A toy's upright motor has to turn a horizontal pin's gear train. This gear makes the corner and the first 3:1 reduction, then drives the next wheel.

Measure heights along the pin from the motor's axis, which crosses the pin's axis at right angles.

- Input: an acetal pinion of 8 teeth, module 0.5, shifted +0.3, Ø5.25 over the tips. It lies between 4.5 and 8.5 from the pin's axis and may float along its own.
- Output: an acetal wheel of 26 teeth, shifted −0.3, 9 mm away, between heights −1.2 and 0.8.
- Pin: Ø2, fixed. Its bosses end at −4.15 and 1.35.
- The next pin's boss, Ø4, stands 9 mm from this axis.
- Up to 3,000 rpm, greased; at stall the motor gives 2.9 mN m.
- 200,000 pieces a year, quiet and cheap.

A bevel pair would need both gears set exactly along their axes. Face teeth let the motor's pinion float along its axis, so I use a crown of 24 teeth, moulded in one piece with the next pinion.

The teeth stand 1.1 high between radii 5.7 and 6.6, inside the stretch that the input pinion covers. The disc ends at 6.65, which clears the next pin's boss by about 0.3. It is 1.2 thick, and its floor lies at −2.8, below the pinion's tips at −2.63.

The output pinion has 10 teeth, shifted +0.3 against undercutting, to suit its wheel's −0.3. It is 4 long. At stall it passes on 2.9 × 3 / 2.5 = 3.5 N, a light load.

The whole gear is 5.2 long in 5.5 of room, and turns on its pin with a Ø2.12 bore. Both mates are acetal, so I choose PA6: unlike plastics wear each other less.

The part in build123d (millimetres):

```python
"""Crown gear, drawn from the floor between its face teeth: Z = 0 here is height -2.8 from the motor's axis.

CROWN_FACE, SECOND_Z and THIRD_Z are heights from the motor's axis.
"""

import math
from build123d import *

MODULE, SHIFT, BACKLASH, PRESSURE = 0.5, 0.3, 0.1, 20
MOTOR_TEETH = 8
CROWN_TEETH = 24
PINION_TEETH = 10
GEAR_W = 2
GEAR_GAP = 0.4
PIN_BORE_D = 2.12
CROWN_RING, CROWN_T = (5.7, 6.6), 1.2


def polar(r, degrees, about=(0, 0)):
    return about[0] + r * math.cos(math.radians(degrees)), about[1] + r * math.sin(math.radians(degrees))


def outline(corners):
    """A flat face through corners (x, y) or (x, y, radius)."""
    with BuildSketch() as sketch:
        Polygon(*[c[:2] for c in corners], align=None)
        for x, y, radius in (c for c in corners if len(c) > 2):
            fillet(sketch.vertices().sort_by_distance((x, y, 0))[0], radius)
    return sketch.face()


def turned(profile, axis=Axis.Z):
    """A profile (radius, along) revolved about Z; or about Y, over the half above Z = 0."""
    with BuildPart() as round_part:
        if axis == Axis.Z:
            revolve(Plane.XZ * outline(profile), Axis.Z)
        else:
            revolve(outline(profile), Axis((0, 0, 0), (0, -1, 0)), 180)
    return round_part.solid()


CROWN_FACE = -(MODULE * (MOTOR_TEETH / 2 + 1 + SHIFT) + 0.15)  # the floor between the crown's teeth
SECOND_Z = -1.2
THIRD_Z = SECOND_Z + GEAR_W + GEAR_GAP


def half_tooth(teeth, shift, radius):
    """Half the angle that an involute tooth takes at that radius, in degrees."""
    pitch, pressure = MODULE * teeth / 2, math.radians(PRESSURE)
    involute = lambda a: math.tan(a) - a
    thick = MODULE * (math.pi / 2 + 2 * shift * math.tan(pressure)) - BACKLASH / 2
    return math.degrees(thick / (2 * pitch) + involute(pressure) - involute(math.acos(min(pitch * math.cos(pressure) / radius, 1))))


def teeth_face(teeth, shift):
    pitch = MODULE * teeth / 2
    root, tip, base = pitch - MODULE * (1.25 - shift), pitch + MODULE * (0.95 + shift), pitch * math.cos(math.radians(PRESSURE))
    radii = [base, (base + tip) / 2, tip]
    with BuildSketch() as wheel:
        with BuildLine():
            for middle in (360 * k / teeth for k in range(teeth)):
                flanks = [[polar(r, middle + s * half_tooth(teeth, shift, r)) for r in (root, *radii)] for s in (-1, 1)]
                for flank in flanks:
                    Line(*flank[:2])
                    ThreePointArc(*flank[1:])
                Line(flanks[0][-1], flanks[1][-1])
                Line(flanks[1][0], polar(root, middle + 360 / teeth - half_tooth(teeth, shift, root)))
        make_face()
    return wheel.face()


def axle_bore(d, z0, z1):
    r = d / 2
    return turned([(0, z0), (r + 0.2, z0), (r, z0 + 0.3), (r, z1 - 0.3), (r + 0.2, z1), (0, z1)])


def crown_tooth_section(radius):
    """Across one face tooth: a rack tooth that suits the motor pinion at this radius."""
    rolling = radius * MOTOR_TEETH / CROWN_TEETH
    slope = math.tan(math.acos(MODULE * MOTOR_TEETH / 2 * math.cos(math.radians(PRESSURE)) / rolling))
    half = math.radians(180 / MOTOR_TEETH - half_tooth(MOTOR_TEETH, SHIFT, rolling)) * rolling - BACKLASH / 2
    high = 2.2 * MODULE
    foot, top = (min(half + (-CROWN_FACE - z - rolling) * slope, math.pi * radius / CROWN_TEETH - 0.15) for z in (0, high))
    return Plane.YZ.offset(radius) * outline([(-foot, 0), (foot, 0), (top, high), (-top, high)])


length = THIRD_Z - CROWN_FACE
with BuildPart() as tooth:
    loft([crown_tooth_section(r) for r in CROWN_RING], ruled=True)
with BuildPart() as gear:
    with Locations((0, 0, -CROWN_T / 2)):
        Cylinder(CROWN_RING[1] + 0.05, CROWN_T)
    extrude(teeth_face(PINION_TEETH, SHIFT), length, dir=(0, 0, 1))
    with PolarLocations(0, CROWN_TEETH):
        add(tooth.part)
    add(axle_bore(PIN_BORE_D, -CROWN_T, length), mode=Mode.SUBTRACT)

result = gear.part
```
